This part carries one hip drive of an exoskeleton on the frame's crossbeam, and sets the hip width.

Take the drive's flat inner face as x = 0, and the floor of the crossbeam's channel as z = 0.

- Channel: 60.2 mm high and 12 mm deep, ending 150 mm from the machine's middle.
- Two M6 clamp screws stand in its floor, 112 and 138 mm from the middle.
- The drive's face must set anywhere from 160 to 230 mm from the middle, and stop there by itself. An identical part comes from the other side, so neither may cross the middle.
- Drive: two M8 screws at z = 27, 20 mm above and below the channel's centre, reaching 13 mm past the face. Round each, a 10 mm hollow dowel stands 3.7 mm proud.
- Load: 86 Nm about the sideways axis.
- Low mass matters. Fifty a year.

The part needs a long bar for the channel and an upright flange for the drive, so it is an L milled from 7075-T6.

The bar is 156 × 60 × 12 mm and fills the channel's depth. At the narrowest setting its end stays 4 mm short of the middle; at the widest, 76 mm of it is still in the channel. A slot 6.6 mm wide runs from x = -121 to -19. Its ends meet the clamp screws exactly at 230 and 160 mm, so no separate stops are needed.

The flange is 14 mm thick, which hides the 13 mm of screw, and 37 mm deep. The dowels carry the torque: 86 Nm over 40 mm is 2.15 kN each, or 58 MPa on 10 × 3.7 mm. Their seats are 4 mm deep, so the faces close.

Two pockets leave 4 mm of floor beside the slot, and a notch is cut between the M8 threads. Both save mass.

The model, in CadQuery:

```python
"""Hip slide. x = 0 bears on the hip housing; the slot's ends stop the width setting."""

import cadquery as cq

LEG_PLANE = 225
WIDTH_TRAVEL = (-44, 26)  # 320 to 460 between the hip housings
HALF = 21
HIP_BOLT_X = 166
HIP_BOLT_SPAN = 40
RING_DOWEL = (10, 8.4, 12)  # one round each bolt: they carry the hip's torque
RING_SEAT = 4
BACK = 130
BEAM = (300, 72, 9, 21)  # length, height, floor, depth
SLIDE = (156, 60, 12, 14, 37)  # length, height, bar, flange, flange depth
WIDTH_SCREWS = (112, 138)


def pair(middle, span):
    return middle - span / 2, middle + span / 2


def oblong(x0, x1, y0, y1, z0, z1, r=0):
    """A block between two heights, with a radius at each upright edge."""
    block = cq.Workplane("XY", origin=(x0, y0, z0)).box(x1 - x0, y1 - y0, z1 - z0, centered=False)
    return block.edges("|Z").fillet(r) if r else block


length, height, bar, flange, depth = SLIDE
face, bolt_z = LEG_PLANE - HALF, HIP_BOLT_X - BACK - BEAM[2]

slide = oblong(-length, 0, -height / 2, height / 2, 0, depth, 2)
slide = slide.cut(oblong(-length - 1, -flange, -height, height, bar, depth + 1))
slide = slide.cut(
    oblong(
        WIDTH_SCREWS[0] - WIDTH_TRAVEL[1] - face - 3,
        WIDTH_SCREWS[1] - WIDTH_TRAVEL[0] - face + 3,
        -3.3, 3.3, -1, bar + 1, 2.8,
    )
)
for y in pair(0, 35):
    slide = slide.cut(oblong(6 - length, -flange - 14, y - 7.5, y + 7.5, 4, bar + 1, 6))
slide = slide.cut(oblong(-flange - 1, 1, -9, 9, bar + 6, depth + 1))

bolts = [(y, bolt_z) for y in pair(0, HIP_BOLT_SPAN)]
slide = (
    slide.copyWorkplane(cq.Workplane("YZ"))
    .pushPoints(bolts)
    .cboreHole(8, RING_DOWEL[0], RING_SEAT, flange)
    .faces(">X")
    .edges("%CIRCLE")
    .chamfer(0.3)
)

result = slide
```
